This tray keeps a robot's battery in place on its steel base plate. The pack measures 152 × 78 × 72 mm, has all its edges rounded to 5 mm, weighs 1.55 kg and has only a shrink sleeve round its cells, so it must not touch the steel. Staff lower it in from above by hand, partly unsighted.

Take the pack's middle on the plate's top as datum. The plate is 4 mm thick, and other parts hang close below it. Four plain 5.3 mm holes at (±60, ±25) are there to locate the tray. A strap over the pack presses it down; the strap's legs stand 159 mm apart, inside to inside, along the pack's length.

Allow for a 5 g knock sideways: 76 N. The pack can reach 45 °C. One per robot, 1,000 a year.

The strap already presses everything down, so the tray only has to stop sideways movement and insulate. Moulded ABS does both, without a separate liner or any screws.

The pocket is 153 × 79 mm at its floor, 0.5 clear all round, and widens upward by 1°, which is mould draft and also guides the pack in. Walls and floor are 2 mm. The tray is 32 mm tall, under half the pack's height, and at its rim 158 mm long, so it just passes between the strap's legs.

With the 76 N acting halfway up the short wall, bending is 76 × 16 / (78 × 2² / 6) = 23 MPa even without help from the corners.

Four 5 mm pegs drop into the plate's holes. They are 3 mm long, so they end inside the 4 mm plate, and each is cored with a 2 mm hole to avoid a thick lump under the floor.

The model, in build123d:

```python
"""Battery tray. It stops the pack on all four sides, and keeps it off the steel; its pegs stand in the base plate."""

import math
from build123d import *

def grid(a, b, x=0, y=0):
    return [(x + i * a / 2, y + j * b / 2) for j in (-1, 1) for i in (-1, 1)]


DRAFT = 1
PLATE = 4
BATTERY = (152, 78, 72)
TRAY_WALL, TRAY_TALL, TRAY_PLAY, TRAY_PEG_D, TRAY_PEGS = 2, 32, 0.5, 5, grid(120, 50)


def tan(degrees):
    return math.tan(math.radians(degrees))


def rod(at, way, d, long, draft=0.0):
    """A round bar from a point along a direction, which widens by its draft."""
    plane = Plane(at, z_dir=way)
    return Solid.make_cone(d / 2, d / 2 + long * tan(draft), long, plane) if draft else Solid.make_cylinder(d / 2, long, plane)


def pad(plane, wide, tall, radius, long, draft=0.0):
    """A block with rounded corners from a plane along its normal, which widens by its draft."""
    with BuildPart() as block:
        for z in (0, long):
            grow = z * tan(draft)
            with BuildSketch(plane.offset(z)):
                RectangleRounded(wide + 2 * grow, tall + 2 * grow, radius + grow)
        loft(ruled=True)
    return block.part.solid()


def rounded_end(solid, way, radius):
    """The solid with the rim of its flat end on that side rounded."""
    return solid.fillet(radius, solid.faces().filter_by(GeomType.PLANE).sort_by(Axis((0, 0, 0), way))[-1].edges())


Z = Vector(0, 0, 1)
CUT = Mode.SUBTRACT


def pilot(mouth, way, d, deep):
    """The drafted hole that cores a peg; it narrows from its mouth."""
    return rod(mouth, way, d, deep, -DRAFT / 2)


def tray_room(grow=0.0):
    out = TRAY_PLAY + grow
    return rounded_end(pad(Plane.XY.offset(TRAY_WALL - grow), BATTERY[0] + 2 * out, BATTERY[1] + 2 * out, 4 + grow, TRAY_TALL, DRAFT), -Z, TRAY_WALL / 2 + grow)


with BuildPart() as tray:
    add(tray_room(TRAY_WALL))
    add(tray_room(), mode=CUT)
    add([rod((x, y, 0), -Z, TRAY_PEG_D, PLATE - 1, -DRAFT) for x, y in TRAY_PEGS])
    add([pilot((x, y, TRAY_WALL), -Z, 2, PLATE - 1) for x, y in TRAY_PEGS], mode=CUT)

result = tray.part
```
